A store of 17.5 t travels along two toothed racks. On each side a geared motor hangs its shaft down beside the rack and needs a gear on it.

- Datum: the gearbox's face. A centring rim stands 3 mm proud of it.
- Shaft: 32 mm thick, 46 mm long, with a 10 mm key that stands 3 mm proud of the shaft. Its end has no thread.
- Rack: module 3, 20 degree teeth, from 19 to 48 mm below the face. The motor can be shifted to suit the gear.
- The gearbox gives 150 N m steadily, with short peaks of 240 N m, and must push with at least 4.5 kN. Its brake can hold 360 N m in an emergency.
- Travel reverses all day, with little backlash and some glass dust.
- 40 a year.

To get 4.5 kN from 150 N m, the pitch radius may be 33 mm at most. Twenty teeth of module 3 give 30 mm and 5 kN. With 17 teeth, under 2 mm of steel would remain between keyway and tooth root, against 6 mm here.

The teeth are 30 mm wide and meet the rack over 27 mm. At 5 kN the root sees about 5,000 / (27 x 3 x 0.32) = 193 MPa. The gearbox's peaks of 240 N m, or 8 kN, mean about 309 MPa and can recur at every start. The brake's 360 N m means about 460 MPa, a rare peak still to be tested. The C45 teeth are induction hardened. They are cut 0.2 mm thin for running play.

A 50 mm hub brings the length to 42 mm, ending 1 mm short of the gearbox's centring rim. It is thinner than the tooth roots, so the hob runs out freely over it. An M6 set screw through the hub presses on the key and holds the gear on the plain shaft. The blank is turned, broached and hobbed; the bore is ground after hardening.

CAD program (CadQuery, mm):

```python
"""Pinion. z = 0 is the toothed end, 46 mm below the gearbox's face, and z points up to the gearbox."""

import math
import cadquery as cq

BREAK = 0.5  # lead-in chamfers
MODULE = 3
PINION_TEETH = 20
BACKLASH = 0.2
PINION_W = 30
PINION_HUB = 50
PINION_L = 42
PINION_BORE = 32
PINION_KEY = (10, 19.3)
PINION_SCREW_Z = 36


def involute_gear(module, teeth, backlash):
    pitch = module * teeth / 2
    base, tip, root = pitch * math.cos(math.radians(20)), pitch + module, pitch - 1.25 * module
    roll = lambda r: math.tan(math.acos(base / r)) - math.acos(base / r)
    half = lambda r: (math.pi * module / 2 - backlash) / (2 * pitch) + roll(pitch) - roll(max(r, base))
    spot = lambda r, a: (r * math.cos(a), r * math.sin(a))
    radii = [base + (tip - base) * k / 5 for k in range(6)]
    s = cq.Workplane("XY").moveTo(*spot(root, -half(root)))
    for k in range(teeth):
        a, step = k * math.tau / teeth, math.tau / teeth
        s = (
            s.lineTo(*spot(base, a - half(base)))
            .spline([spot(r, a - half(r)) for r in radii[1:]], includeCurrent=True)
            .threePointArc(spot(tip, a), spot(tip, a + half(tip)))
            .spline([spot(r, a + half(r)) for r in radii[-2::-1]], includeCurrent=True)
            .lineTo(*spot(root, a + half(root)))
            .threePointArc(spot(root, a + step / 2), spot(root, a + step - half(root)))
        )
    return s.close()


hub = cq.Workplane("XY").circle(PINION_HUB / 2).extrude(PINION_L)
keyway = cq.Workplane("XY").box(PINION_KEY[1], PINION_KEY[0], PINION_L, centered=(False, True, False))
screw = cq.Workplane("YZ", origin=(PINION_HUB / 2, 0, PINION_SCREW_Z)).circle(6 / 2).extrude(-12)

result = (
    involute_gear(MODULE, PINION_TEETH, BACKLASH)
    .extrude(PINION_W)
    .union(hub)
    .faces(">Z")
    .workplane(origin=(0, 0, PINION_L))
    .hole(PINION_BORE)
    .faces(">Z")
    .edges()
    .chamfer(BREAK)
    .cut(keyway)
    .cut(screw)
)
```
